Background: a drive stands on a 20 mm plate, which lies on a shelf. Four of these parts keep each plate down and in line, yet let some of the plates slide sideways by themselves.

- Plate: mild steel S235, with a hole 20 mm across, or a slot 20 mm wide and 34 mm long. Round it the plate is spot-faced to 18.5 mm thick, 40 mm in diameter; a slot has two such spot faces, with their centres 14 mm apart along it.
- Shelf: an M12 thread, 20 mm deep, under each hole.
- A tightened screw must never clamp the plate.
- Load on one: up to 6 kN sideways and 1.5 kN upward.
- Movement: a few millimetres, slow and frequent.
- 160 a year.

A screw alone would either pinch the plate or work loose. So the screw clamps a collared bush to the shelf, and the plate moves round it.

The body is 18.7 mm long under the collar, 0.2 mm more than the plate is thick there, so the plate stays free at full tightening torque. Its diameter is 19.8 mm, which leaves 0.2 mm in a 20 mm hole. Sideways in a hole, 6,000 / (19.8 x 18.5) gives 16 N/mm², low enough for steel sliding on steel.

The side of a slot is flat, and in a slot 20 mm wide the round body would touch it only along a line: 0.418 x √(6,000 x 210,000 / (18.5 x 9.9)) gives 1,100 N/mm², while S235 starts to yield there at about 420. The bush would dent and wear the slot's sides. Flats wide enough to bear need a body 23 mm across, which wouldn't enter the round holes, and the screw could turn their corners against the slot as it is tightened.

So the bush stays round, and in a slot it stands in a sliding block with a 20 mm hole. The plate's designer is asked for these blocks, of C45, 25.9 mm square and 18 mm thick, with 5 mm cut off their corners, and for slots 26 mm wide and 40 mm long, with corners of 5 mm radius. The plate still slides 7 mm each way. The bush bears 6,000 / (19.8 x 18) = 17 N/mm² in the block, and the block's 15.9 mm flat bears 6,000 / (15.9 x 18) = 21 N/mm² on the slot. The block is 0.7 mm thinner than the body is long, so the screw can't clamp it either. Until the plates have these slots and blocks, the bush may be used only in round holes: in the 20 mm slots it fails.

The collar is 36 mm wide and 6 mm thick. It overlaps a 20 mm hole by 8 mm all round and a 26 mm slot by 5 mm on each side, where 170 mm² carries the 1.5 kN at 9 N/mm². It stays inside the 40 mm spot face, or at a slot inside the two together. The bore is 13.5 mm for the M12 screw. Turning from C45 bar makes body, collar and bore in one setting, so the 18.7 mm length is easy to hold.

CAD program (CadQuery, mm):

```python
"""Plate bush."""

import cadquery as cq

CLEAR = {3: 3.4, 4: 4.5, 5: 5.5, 6: 6.6, 8: 9, 10: 11, 12: 13.5, 16: 17.5, 20: 22}  # ISO 273 medium
PLATE_BUSH, PLATE_BUSH_COLLAR, PLATE_SPOT, PLATE_PLAY = 20, (36, 6), (40, 1.5), 0.2  # the collars lie over spot faces, so that the plate's own thickness doesn't count
DRIVE_PLATE_T = 20


def turned(profile, bevel=0):
    """A round piece about z from its half section of (diameter, z); bevel breaks the edges at both ends."""
    piece = (
        cq.Workplane("XZ")
        .polyline([(d / 2, z) for d, z in profile])
        .close()
        .revolve(360, (0, 0, 0), (0, 1, 0))
    )
    if bevel:
        piece = piece.faces("<Z or >Z").edges().chamfer(bevel)
    return piece


(collar, t), d, top = PLATE_BUSH_COLLAR, PLATE_BUSH - PLATE_PLAY, DRIVE_PLATE_T - PLATE_SPOT[1] + PLATE_PLAY

result = turned([(CLEAR[12], 0), (d, 0), (d, top), (collar, top), (collar, top + t), (CLEAR[12], top + t)], 0.5)
```
